We need the upright output shaft for a robot vacuum's gearbox. It takes torque from a spur gear down through a hollow plastic pivot to a bevel gear, which drives the wheels.

Taking heights from the floor: the pivot is 7 mm outside and can be bored from 21.6 to 30.6 mm. The lid can hold a second bearing from 38.6 to 39.9 mm. The spur gear's hub fills 30.7 to 37.8 mm, the bevel gear's 16.8 to 21.4 mm. The wheel axle passes below, its top at 15 mm. Bores will suit your diameters.

The shaft turns at 83 rpm. At stall it carries 138 mN m, with 12 N sideways at 33.7 mm and 18 N at 18.1 mm. The spur gear is pressed on first, from above; the bevel gear goes on from below once the shaft is in the pivot. Both are plastic, and the line has only hand presses. Yearly need: 200,000.

Both gears must end at the right height without a gauge, so the shaft has a shoulder for each. It is 3.5 mm thick from 21.4 to 36.8 mm and 2.5 mm at both ends, 22.9 mm long in all.

The spur gear slides down over the thick part until a ledge in its bore meets the upper shoulder. The bevel gear is pressed up to the lower one, which leaves 0.2 mm between it and the pivot. The thin foot ends at 17 mm, clear of the axle.

The foot is the weakest section. Stall torque gives 16 x 138/(π x 2.5³) = 45 MPa in shear, and 18 N at 3.3 mm about 39 MPa in bending. Soft steel carries both. The 3.5 mm middle still leaves the pivot a wall of about 1.6 mm.

It is formed cold from wire, with both ends extruded thinner, knurled under the gears and nickel plated.

The part in FreeCAD (millimetres):

```python
"""Shaft."""

import FreeCAD as App
import Part
from FreeCAD import Vector

PLAY = 0.2
LEAD_IN = 0.3
WHEEL_D = 26
AXLE_Z = WHEEL_D / 2
KINGPIN_Z = 21.6
BEVEL_BACK = KINGPIN_Z - AXLE_Z - PLAY
OUTPUT_D = 3.5
OUTPUT_END_D = 2.5
HIGH_Z = 37.8
LID_Z = 39.9
LEDGE = 1


def section(*corners):
    """An upright section through corners (r, z)."""
    points = [Vector(r, 0, z) for r, z in corners]
    return Part.Face(Part.makePolygon(points + points[:1]))


def pin_corners(start, *steps):
    """The half section of a pin from the height start through steps (diameter, up to), chamfered at both ends."""
    corners = [(d / 2, z) for (d, end), begin in zip(steps, [start] + [end for _, end in steps]) for z in (begin, end)]
    (first_r, _), *middle, (last_r, end) = corners
    return [(0, start), (first_r - LEAD_IN, start), (first_r, start + LEAD_IN), *middle, (last_r, end - LEAD_IN), (last_r - LEAD_IN, end), (0, end)]


OUTPUT_SHAFT = pin_corners(AXLE_Z + 4, (OUTPUT_END_D, AXLE_Z + BEVEL_BACK), (OUTPUT_D, HIGH_Z - LEDGE), (OUTPUT_END_D, LID_Z))

pin = section(*OUTPUT_SHAFT).revolve(Vector(0, 0, 0), Vector(0, 0, 1), 360)

result = pin
Part.show(result)
```
